A camera mast stands on a robot, and someone may push its top sideways with 100 N. At the foot flange that makes 262 N m. Four of these parts brace the mast's sleeve to the flange, at 36 degrees either side of the robot's crosswise axis.

Measured from the mast's axis and the flange's top face:
- sleeve: aluminium, 108 mm outside, 140 mm high, already welded round its foot;
- flange: aluminium, 10 mm thick, reaching 195 mm in this direction;
- flange screws with 10.5 mm heads stand 17 mm to either side of the part's mid-plane, at 88 and 134 mm along it, and are driven from above;
- an M4 screw with a 9 mm washer enters the sleeve 128 mm up, directly above the part.

The foot is in plain view and gets hosed and touched. 200 pieces a year.

The worst push is oblique, square to two opposite braces, which then do nothing against it. The other two lie 18 degrees off the push and share 262 N m across 300 mm between their tips, measured along it, so each tip carries about 870 N. At the sleeve that bends the plate with 870 N × 104 mm = 90 N m. Over a root 108 mm high and 6 mm thick, this is 8 MPa. Strength is ample even beside a weld; the plate is there to stiffen the joint.

It is a triangle of 6061-T6, the family of its neighbours, so it can be welded to both. It reaches out to 158 mm, past the outer screws, and 114 mm up, which leaves 9.5 mm under the M4 screw's washer. At 6 mm thick it stands 14 mm from the flange screws' centres, so a driver fits.

The inner corner is cut off by 6 mm to pass over the sleeve's weld. The outer end is 12 mm high, not a sharp point. Laser-cut blanks of this size go through the tumbler.

The part in CadQuery (millimetres):

```python
"""Gusset."""

import cadquery as cq

GUSSET_REACH = 158
GUSSET_T = 6
SLEEVE_D = 108
GUSSET_H = 114

root = SLEEVE_D / 2

result = (
    cq.Workplane("XZ", origin=(0, GUSSET_T / 2, 0))
    .polyline(
        [
            (root + 6, 0),
            (GUSSET_REACH, 0),
            (GUSSET_REACH, 12),
            (root + 10, GUSSET_H),
            (root, GUSSET_H),
            (root, 6),
        ]
    )
    .close()
    .extrude(GUSSET_T)
)
```
